The foot of a 40 kg walking robot needs a grip layer between its flat metal plate and a smooth indoor floor.

Seen from above, the plate is two overlapping rounds on one fore-and-aft line: the toe with radius 94 and the heel with radius 90, their centres 127 apart. On each side an arc of radius 60 blends them into a waist. The plate's underside is flat and painted, with flush screw heads. One M5 thread, 46 inward of the heel's centre and 56 behind it, runs right through the plate; its screw comes from above, flush with the underside, after the grip layer is on. The ankle's height leaves exactly 10 mm between plate and floor.

The robot balances on one foot, so support must reach the plate's edge, and a crumb or cable under the middle shouldn't make it rock. The worst load is 400 N on one foot. Left and right feet mirror each other. We need four a year.

Balance depends on where the outermost contact lies, so the rubber goes where it counts: a closed rim 20 mm wide that follows the plate's edge. The middle stays open, and small things on the floor fit under it without lifting the foot.

The rim's area is about 15,500 mm². With the whole robot on one foot the pressure is 400 / 15,500 = 0.026 MPa, which hardly squeezes solid rubber, so the ankle keeps its height.

It is cut from 10 mm rubber sheet, the full gap, in one piece and without a mould. The rim is glued to the plate, so it needs no holes and no screw can touch the floor. It covers the open M5 thread at the heel, so a spot 10 mm wide round that thread stays free of glue, or the screw won't go in. The outline is symmetrical about its long axis, so one shape fits both feet.

CAD program (CadQuery, mm):

```python
"""Sole."""

import math
import cadquery as cq

SOLE_T = 10
SOLE_RIM = 20
FOOT_OUT = 18
WAIST_R = 60
LOBES = ((-87, 94), (40, 90))  # y and radius of toe and heel


def foot_outline(inset=0):
    """Two rounds and a waist. The origin lies under the ankle, the toes point to -y, and the long axis lies FOOT_OUT to the outside."""
    (toe, toe_r), (heel, heel_r) = LOBES
    along = ((toe_r + WAIST_R) ** 2 - (heel_r + WAIST_R) ** 2 + (heel - toe) ** 2) / (2 * (heel - toe))
    across = math.sqrt((toe_r + WAIST_R) ** 2 - along ** 2)
    waist_y = toe + along
    waist_x = across - WAIST_R - inset  # half width at the waist

    def tangent_point(y, r, s):
        """Where a lobe meets the waist on side s."""
        t = (r - inset) / (r + WAIST_R)
        return (FOOT_OUT + s * across * t, y + (waist_y - y) * t)

    return (
        cq.Workplane("XY")
        .moveTo(*tangent_point(toe, toe_r, 1))
        .threePointArc((FOOT_OUT + waist_x, waist_y), tangent_point(heel, heel_r, 1))
        .threePointArc((FOOT_OUT, heel + heel_r - inset), tangent_point(heel, heel_r, -1))
        .threePointArc((FOOT_OUT - waist_x, waist_y), tangent_point(toe, toe_r, -1))
        .threePointArc((FOOT_OUT, toe - toe_r + inset), tangent_point(toe, toe_r, 1))
        .close()
    )


sole = foot_outline().extrude(SOLE_T)
sole = sole.cut(foot_outline(SOLE_RIM).extrude(SOLE_T))  # it bears on its rim

result = sole
```
